Four water probes and two lifting eyes need a common carrier round the head of an upright underwater instrument. It rests on a collar 136 mm across that accepts 3.5 mm thread-forming screws on a 62 mm radius at 45, 135, 225 and 315 degrees; a cap 110 mm across rises through the middle. The probes hang on M20 × 1.5 studs with nuts, at 37, 92, 133 and 217 degrees to suit their leads, and their bodies reach 32 mm across. The M6 eyes lie opposite each other at 0 and 180 degrees and lift the whole 5.3 kg, at worst on one eye. Everything must stay within 250 mm across. It lives in sea water, and 15 are needed a year.

Everything here is a hole in a flat ring, so a sheet cut by laser does it. Acetal needs no coating in sea water.

The probes go on a 91 mm radius: a 32 mm body then clears the collar by 91 − 16 − 68 = 7 mm. Its outer side reaches 107 mm, so a plate 216 mm across just covers it against knocks. The stud holes are 20.5 mm, the middle opening is 111 mm round the cap, and the eyes sit at a radius of 80 mm.

With all 52 N on one eye, the lever to the nearest pair of screws is 80 − 44 = 36 mm, a moment of 1,900 N mm. The section there is about 120 mm wide and 8 mm thick, which gives 1.5 MPa. Strength would allow thinner sheet; 8 mm keeps the long probes from nodding.

The part in FreeCAD (millimetres):

```python
"""Top plate."""

import math
import FreeCAD as App
import Part
from FreeCAD import Vector

CLEAR = {2: 2.3, 2.2: 2.5, 2.5: 2.7, 2.9: 3.3, 3: 3.4, 3.5: 4, 4: 4.5, 5: 5.5, 6: 6.6}
SINKER_D = 110
PLATE_D, PLATE_T, PLATE_SCREW_R, PLATE_SCREW_ANGLES = 216, 8, 62, range(45, 360, 90)
PROBE_R, PROBE_ANGLES = 91, {"long probe": 217, "slim probe": 37, "pH probe": 92, "temperature probe": 133}
PROBE_THREAD = 20
SINKER_EYES = [(-80, 0), (80, 0)]


def polar(r, angle):
    return r * math.cos(math.radians(angle)), r * math.sin(math.radians(angle))


def rods(d, points, length):
    return [Part.makeCylinder(d / 2, length, Vector(x, y, 0)) for x, y in points]


plate = Part.makeCylinder(PLATE_D / 2, PLATE_T)
plate = plate.cut(Part.makeCylinder((SINKER_D + 1) / 2, PLATE_T))

holes = rods(CLEAR[3.5], [polar(PLATE_SCREW_R, a) for a in PLATE_SCREW_ANGLES], PLATE_T)
holes += rods(PROBE_THREAD + 0.5, [polar(PROBE_R, a) for a in PROBE_ANGLES.values()], PLATE_T)
holes += rods(CLEAR[6], SINKER_EYES, PLATE_T)
plate = plate.cut(holes)

result = plate
Part.show(result)
```
